- Job: one of two opposed pivots on which an air motor tilts 3.5° each way inside a steel ring.
- Datum: the tool axis; all places are radii from it.
- Ring: M10 x 1 thread from 30 to 35.2, then a 12 pilot bore outward. A shim, nominally 0.3, lies on the seat at 35.2.
- Motor side: a bronze bush, 6 bore, from 22.5 to 28.5, with a 14 flange at its outer end. End play there: 0.02.
- The motor's casing, 21.5 in radius, must slide past inside, and a fixed ring surrounds everything at 40.5.
- Load: 86 N across the pin, or 172 N along it, with constant small movement and vibration.
- It is fitted and removed from outside while the shim is chosen, before the fixed ring is put on.
- 600 a year.

A thread alone neither centres a pivot nor stops it at a known depth, so I make this a shoulder screw whose head does both. The 11.97 head fits the pilot bore and tightens onto the shim. From its underside to the thrust face is 6.98, which leaves 0.02 at the bush flange with the 0.3 shim.

The journal is 5.985 in diameter and 6 long, so it fills the bush and stays 1 clear of the casing. Its pressure is 86 / (6 × 6) = 2.4 N/mm², low enough for bronze. Movements this small wear one spot, so the pin is turned from 16MnCr5, and its journal is hardened and ground.

A relief, 1.6 wide, lies under the head so that the thread's run-out can't keep it off the shim. The head is 3 high and ends at 38.5, inside the fixed ring. A 2.5 slot takes a screwdriver. Vibration could still unscrew the pin and spoil the end play, so once the shim is chosen the thread is fitted with medium-strength thread locker, kept off the journal.

The part in CadQuery (millimetres):

```python
"""Inner pin. Its origin is the middle of the thrust face, 28.52 from the tool axis; Z points away from that axis, toward the head."""

import cadquery as cq

LAP = 0.03
EDGE = 0.3
LEAD = 0.5
BOSS_FLAT_R = 26.5
JOURNAL_D = 6
JOURNAL_L = 6
THRUST_T = 2
JOURNAL_PLAY, END_PLAY = 0.015, 0.02
PIN_M, PIN_HEAD_D, PIN_HEAD_T, PIN_RELIEF_D, PIN_RELIEF_W, PIN_SLOT = 10, 12, 3, 8.6, 1.6, (2.5, 1.5)
INNER_HEAD_R = 35.5
INNER_THRUST_R = BOSS_FLAT_R + THRUST_T + END_PLAY
INNER_PIN_L = INNER_HEAD_R - INNER_THRUST_R

length = INNER_PIN_L

journal = (
    cq.Workplane("XY", origin=(0, 0, -JOURNAL_L))
    .circle((JOURNAL_D - JOURNAL_PLAY) / 2)
    .extrude(JOURNAL_L)
    .faces("<Z")
    .chamfer(LEAD)
)

shank = (
    cq.Workplane("XY")
    .circle(PIN_M / 2)
    .extrude(length - PIN_RELIEF_W)
    .faces("<Z")
    .chamfer(0.7)
)

relief = (
    cq.Workplane("XY", origin=(0, 0, length - PIN_RELIEF_W))
    .circle(PIN_RELIEF_D / 2)
    .extrude(PIN_RELIEF_W)
)

head = (
    cq.Workplane("XY", origin=(0, 0, length))
    .circle((PIN_HEAD_D - LAP) / 2)
    .extrude(PIN_HEAD_T)
    .edges("%CIRCLE")
    .chamfer(EDGE)
)

slot_width, slot_depth = PIN_SLOT
slot = (
    cq.Workplane("XY", origin=(0, 0, length + PIN_HEAD_T - slot_depth))
    .box(PIN_HEAD_D, slot_width, slot_depth, centered=(True, True, False))
)

result = journal.union(shank).union(relief).union(head).cut(slot)
```
